Please design the board that joins a removable antenna mast to a wooden turntable. Datum is the turntable's axis on its top face, mm.

The mast stands on six 14 mm steel pillars at x = ±228, y = 165, 395 and 480. Each row of three is screwed to a steel bar 410 long, 30 wide and 8 thick with round ends, centred on y = 297. The bars must lie directly on the turntable, and your board holds them in place. M8 screws at (±228, 115) and (±228, 432) pass through board and bars into the turntable. Two 8 mm dowels at (±190, 240) stand 12 proud of it.

A service plate of radius 160 in the middle must stay removable. The turntable's radius is 600. A 200 N push on the mast, 1,415 up, gives 283 N m. Dry room; 25 a year.

The bars take the pillars' loads steel on steel, so the board mainly spaces and clamps them and sets the mast's position. Varnished 18 mm plywood is light and stiff enough, and is routed from one side in a single set-up, face down.

Two slots 8 mm deep hold the bars flush with the underside, with 0.5 mm of room all round. That leaves 10 mm of wood above them for the M8 screws to press on. Pillars pass through 14.5 mm holes, so the wood does not force them sideways. The dowel holes are 13 mm deep for 12 mm of dowel: the board seats on the turntable and not on the dowel ends.

The board is 600 mm wide and runs from y = 50 to 550. A notch of 165 mm radius clears the service plate by 5 mm. Rear corners rounded to 100 mm reach 592 mm from the axis, just inside the turntable's rim.

The model, in OpenSCAD:

```openscad
// Sole.

$fn = 192;

EPS = 0.01;

function mirrored(points) = [for (p = points, side = [1, -1]) [side * p[0], p[1]]];

CLEAR_8 = 9;
INLAY_GAP = 0.5;
PLATE_T = 8;

// within the disc's rim, and clear of the centre plate
SOLE = [600, 500];
SOLE_T = 18;
SOLE_FRONT = 50;
SOLE_CORNER = 100;
SOLE_NOTCH_R = 165;

SOLE_DOWELS = mirrored([[190, 240]]);
DOWEL_D = 8;
DOWEL_DEPTH = 13;
SLOT_X = 228;
PILLAR_Y = [165, 395];
REST_Y = 480;  // the third and rearmost pair of pillars
CLAMPS = mirrored([for (y = PILLAR_Y) [SLOT_X, y]]);
RESTS = mirrored([[SLOT_X, REST_Y]]);
PILLARS = concat(CLAMPS, RESTS);

// steel bars under the sole carry the pillars
BAR = [410, 30];
BAR_Y = 297;
BAR_BOLT_Y = [115, 432];

SOLE_BOLTS = mirrored([for (y = BAR_BOLT_Y) [SLOT_X, y]]);
PILLAR_D = 14;

module outline() {
    difference() {
        hull() {
            translate([-SOLE[0] / 2, SOLE_FRONT])
                square([SOLE[0], SOLE[1] - SOLE_CORNER]);
            for (side = [1, -1])
                translate([side * (SOLE[0] / 2 - SOLE_CORNER), SOLE_FRONT + SOLE[1] - SOLE_CORNER])
                    circle(r = SOLE_CORNER);
        }
        circle(r = SOLE_NOTCH_R);
    }
}

module bar_recess(x) {
    length = BAR[0] + 2 * INLAY_GAP;
    width = BAR[1] + 2 * INLAY_GAP;
    translate([x, BAR_Y])
        hull()
            for (side = [1, -1])
                translate([0, side * (length - width) / 2])
                    circle(d = width);
}

module holes(points, d, depth) {
    for (p = points)
        translate([p[0], p[1], -EPS])
            cylinder(d = d, h = depth + EPS);
}

module sole() {
    difference() {
        linear_extrude(SOLE_T) outline();

        for (x = [SLOT_X, -SLOT_X])
            translate([0, 0, -EPS])
                linear_extrude(PLATE_T + EPS) bar_recess(x);

        holes(PILLARS, PILLAR_D + INLAY_GAP, SOLE_T + EPS);
        holes(SOLE_BOLTS, CLEAR_8, SOLE_T + EPS);
        holes(SOLE_DOWELS, DOWEL_D, DOWEL_DEPTH);
    }
}

sole();
```
